This pinion sits on a servo motor that hangs shaft down and turns a robot's foot joint. Measured downward from the motor's flange face, the shaft's 23 mm shoulder lies at 8 mm. The 19 mm shaft, with a 6 mm parallel key and an M6 thread in its end, stops at 40 mm. The mating gear has 104 straight teeth of module 1.5 and 20 degrees, lies at 36 to 50 mm, and runs on an axis 96 mm away. The motor gives 7.2 N m, 18 N m at peak, at up to 4,000 rpm, in both directions and in grease. Motor and pinion are lowered together into a 44 mm bore, whose floor lies 52 mm down. The end screw's washer is 24 mm across and 2.5 mm thick. We build 400 robots a year, with one pinion each.

The centre distance fixes the count: 2 x 96 / 1.5 - 104 = 24 teeth, 39 mm over the tips, which passes the 44 mm bore. At peak the teeth carry 18 / 0.018 = 1,000 N. Over the shared 14 mm that is about 140 MPa at the root, easy for case-hardened 16MnCr5. The teeth are 16 mm wide, so they overlap the gear by 2 mm, and are thinned by 0.06 mm for play.

The shaft ends 10 mm short of the gear's far face. A recess, 25 mm across and 9.5 mm deep, therefore takes washer and screw head inside the pinion. The washer bears on the recess floor, 0.5 mm clear of the shaft, and pulls the hub against the shoulder.

The 31 mm hub lies under the 32.25 mm root circle, so the hob runs out freely. It leaves 3.4 mm over the keyway. The blank is turned, broached and hobbed, then hardened, and the bore is ground last.

CAD program (CadQuery, mm):

```python
"""J1 pinion. z = 0 is its far face, 50 mm below the motor's flange face; z points up toward the motor."""

import math
import cadquery as cq

LEAD = 0.5
SHAFT, SHOULDER, KEY = 19, 8, 6
MODULE, TEETH, WIDTH = 1.5, 24, 16
BACKLASH = 0.06  # what each tooth is thinned by
J1_GEAR_Z = 276
J1_MOTOR_Z = 326


def polar(radius, angle):
    return (radius * math.cos(math.radians(angle)), radius * math.sin(math.radians(angle)))


def flank():
    """Radius and half angle along an involute flank of 20 degrees: the root, then five points from the involute's start to the tip."""
    pitch, pressure = MODULE * TEETH / 2, math.radians(20)
    base, root, tip = pitch * math.cos(pressure), pitch - 1.25 * MODULE, pitch + MODULE
    involute = lambda angle: math.tan(angle) - angle
    half = (math.pi * MODULE / 2 - BACKLASH) / (2 * pitch) + involute(pressure)
    return [(r, math.degrees(half - involute(math.acos(min(base / r, 1))))) for r in [root, base, (base + pitch) / 2, pitch, (pitch + tip) / 2, tip]]


def toothed():
    """A spur gear's disc with its teeth; one tooth is centred on the x axis."""
    side, step = flank(), 360 / TEETH
    profile = cq.Workplane("XY")
    for k in range(TEETH):
        rising, falling = ([polar(r, k * step + way * a) for r, a in side] for way in (-1, 1))
        profile = profile.lineTo(*rising[0]) if k else profile.moveTo(*rising[0])
        profile = (
            profile.lineTo(*rising[1])
            .threePointArc(rising[2], rising[3])
            .threePointArc(rising[4], rising[5])
            .lineTo(*falling[5])
            .threePointArc(falling[4], falling[3])
            .threePointArc(falling[2], falling[1])
            .lineTo(*falling[0])
        )
    return profile.close().extrude(WIDTH)


J1_PINION_L = J1_MOTOR_Z - SHOULDER - J1_GEAR_Z

# The parallel key's slot (DIN 6885), toward +x
keyway = cq.Workplane("XY", origin=(0, 0, 9.5)).box(
    SHAFT / 2 + 0.4 * KEY + 0.2, KEY, J1_PINION_L - 9.5, centered=(False, True, False)
)

pinion = (
    toothed()
    .union(cq.Workplane("XY").circle(31 / 2).extrude(J1_PINION_L))
    .faces(">Z").workplane(origin=(0, 0, 0)).hole(SHAFT)
    .faces(">Z").edges().chamfer(LEAD)
    .cut(cq.Workplane("XY").circle(25 / 2).extrude(9.5))
    .cut(keyway)
)

result = pinion
```
